Strip guide, left side, at the entry of a stamping die. Datum: die centre and die face; the strip runs toward -y.

The brass strip is 20 x 0.5 mm and centred on x 0. It rises 2.5 mm between strokes, and the guide must keep it from rising much further. An opposite guide forms the other half of a track 20.2 mm wide. New strip is threaded in at y 180 and may arrive off line. A bowed strip can push up with 24 N.

The die plate ends at y 155. It has an M4 thread at (-17,138) and openings for 3.005 mm dowels at (-17,127) and (-17,149). From there to y 180 a strip support hangs under the guide, by an M4 screw at (-17,169).

The stripper comes down over the guide. Its channel is 7 mm deep and reaches x -23, with pockets for screw heads on the plate. Pads in it reach the strip: full width up to y 119; x ±7, y 119 to 135; x ±6, y 146 to 150; x ±1 throughout. The guide lifts off for sharpening, dowels included. 20 a year.

The guide is a wall with a lip over the strip. The wall stands at x -10.1, half the track. The track is 3.5 mm high: 2.5 of lift, 0.5 of strip and 0.5 to spare. At 5 mm overall the lip is 1.5 mm thick, and the guide fits the 7 mm channel.

The lip reaches x -1.5 and is notched 0.5 mm clear of the pads. Its tongue between the notches stands out 5 mm. With 8 mm of full thickness beside the bevel, 24 x 5 / (8 x 1.5² / 6) = 40 MPa, little for hardened O1.

At y 180 the wall flares 2.5 mm aside over 7 mm and the lip rises 1 mm, to catch strip that is off line. The tongue's leading edge has a smaller bevel, so the strip's end cannot catch there.

Dowel holes of 2.995 mm hold the dowels tight. The track is roughed in flat stock; after hardening and grinding, the wire cuts track and outline, and an electrode sinks the lead-ins.

The part in CadQuery (millimetres):

```python
"""Entry guide left."""

import cadquery as cq

CLEAR = {4: 4.5}
ROOT_R = 0.5
STRIP_W, STRIP_T, LIFT = 20, 0.5, 2.5
GUIDE_X, GUIDE_T, GUIDE_SCREW_X, GUIDE_R, GUIDE_END = 22, 5, 17, 0.5, 180
TRACK_W, TRACK_H = STRIP_W + 0.2, LIFT + 2 * STRIP_T
BEVEL, MOUTH = (1, 2, 1), (2.5, 7, 1)  # lead-ins of walls and lips: aside, along and up
SUPPORT_Y = 169
SMALL_BORE = 2.995
PAD_PLAY = 0.5
PADS = [(-6, 6, 146, 150), (-7, 7, 119, 135)]  # of the stripper: x0, x1, y0, y1

y0, y1, lip = 120, GUIDE_END, -1.5
screws, dowels = (138, SUPPORT_Y), (127, 149)


def patch(x0, x1, y0, y1, grow=0):
    """A rectangular block of the guide's thickness."""
    return (
        cq.Workplane("XY")
        .box(x1 - x0 + 2 * grow, y1 - y0 + 2 * grow, GUIDE_T, centered=False)
        .translate((x0 - grow, y0 - grow, 0))
    )


def bevel(track, x0, x1, y, slope):
    """The waste of a lead-in at the edge from x0 to x1 that faces the oncoming strip."""
    aside, along, up = slope
    section = track.faces(">Y").val().moved(cq.Location((0, y - along - y1, 0)))
    waste = cq.Solid.extrudeLinear(section, cq.Vector(-aside, along, up) * 2)
    return patch(x0, x1, y - along, y + GUIDE_R).intersect(cq.Workplane(obj=waste))


# outline, notched for the stripper's pads
guide = patch(-GUIDE_X, lip, y0, y1)
for pad in PADS:
    guide = guide.cut(patch(*pad, PAD_PLAY))
guide = guide.edges("|Z").fillet(GUIDE_R)

# the strip's track
track = (
    cq.Workplane("XY")
    .box(TRACK_W, y1 - y0, 2 * TRACK_H)
    .edges("|Y")
    .fillet(ROOT_R)
    .translate((0, (y0 + y1) / 2, 0))
)
guide = guide.cut(track)

# lead-ins
guide = guide.cut(bevel(track, -GUIDE_X, lip, y1, MOUTH))
guide = guide.cut(bevel(track, -6 - PAD_PLAY, lip, 146 - PAD_PLAY, BEVEL))

# screws and dowels
for places, d in ((screws, CLEAR[4]), (dowels, SMALL_BORE)):
    guide = guide.cut(
        cq.Workplane("XY")
        .pushPoints([(-GUIDE_SCREW_X, y) for y in places])
        .circle(d / 2)
        .extrude(GUIDE_T)
    )

result = guide
```
